Scale comes down the inlet of a vacuum pump and is caught by a cup of fine wire mesh, 44% open, 74 in diameter and 130 high. The cup is too limp to stand alone. Design the wall of the cage that holds it.

The cage hangs in the inlet duct from a flat ring, 72 inside and 88 outside, and is closed below by a disc of 76. Both are stainless sheet and will be welded to your part. The cage goes in through a throat of 80 mm; the duct below is 90 wide and more than 180 deep. The inlet bore above is 80 mm.

Gas must pass the wall freely. It is air with water vapour, and nothing here may rust or shed paint. The cage is lifted out and washed by hand. 500 a year.

Stainless 304 needs no coating in damp gas, and welds to the ring and the disc. The wall is a tube 76 mm across and 130 mm high, of 0.8 mm sheet. That leaves 2 mm all round in the throat and 0.2 mm round the mesh cup.

There are 54 slots, each 9 × 36 mm, in three rows of 18. They open 17,500 mm², about 3.5 times the area of the 80 mm inlet, as the mesh behind them blocks more than half. Webs about 4 mm wide remain between slots and between rows, and a plain band of 7 mm at each end takes the welds.

The slots are cut by laser while the sheet is flat. The blank is then rolled and its seam welded. The seam falls in the middle of a web, so it runs straight from end to end without crossing a slot.

The part in FreeCAD (millimetres):

```python
"""Strainer shell. The cage that carries the gauze"""

import FreeCAD as App
import Part
from FreeCAD import Vector

STRAINER_D, STRAINER_H, STRAINER_T = 76, 130, 0.8
SIEVE_SLOTS, SIEVE_W, SIEVE_L, SIEVE_ROWS = 18, 9, 36, (25, 65, 105)


def make_ring(bore, d, height):
    outer = Part.makeCylinder(d / 2, height)
    return outer.cut(Part.makeCylinder(bore / 2, height))


shell = make_ring(STRAINER_D - 2 * STRAINER_T, STRAINER_D, STRAINER_H)

slots = []
for z in SIEVE_ROWS:
    corner = Vector(STRAINER_D / 2 - 2, -SIEVE_W / 2, z - SIEVE_L / 2)
    slot = Part.makeBox(4, SIEVE_W, SIEVE_L, corner)
    for i in range(SIEVE_SLOTS):
        angle = (180 + 360 * i) / SIEVE_SLOTS
        slots.append(slot.rotated(Vector(0, 0, 0), Vector(0, 0, 1), angle))

result = shell.cut(slots)
Part.show(result)
```
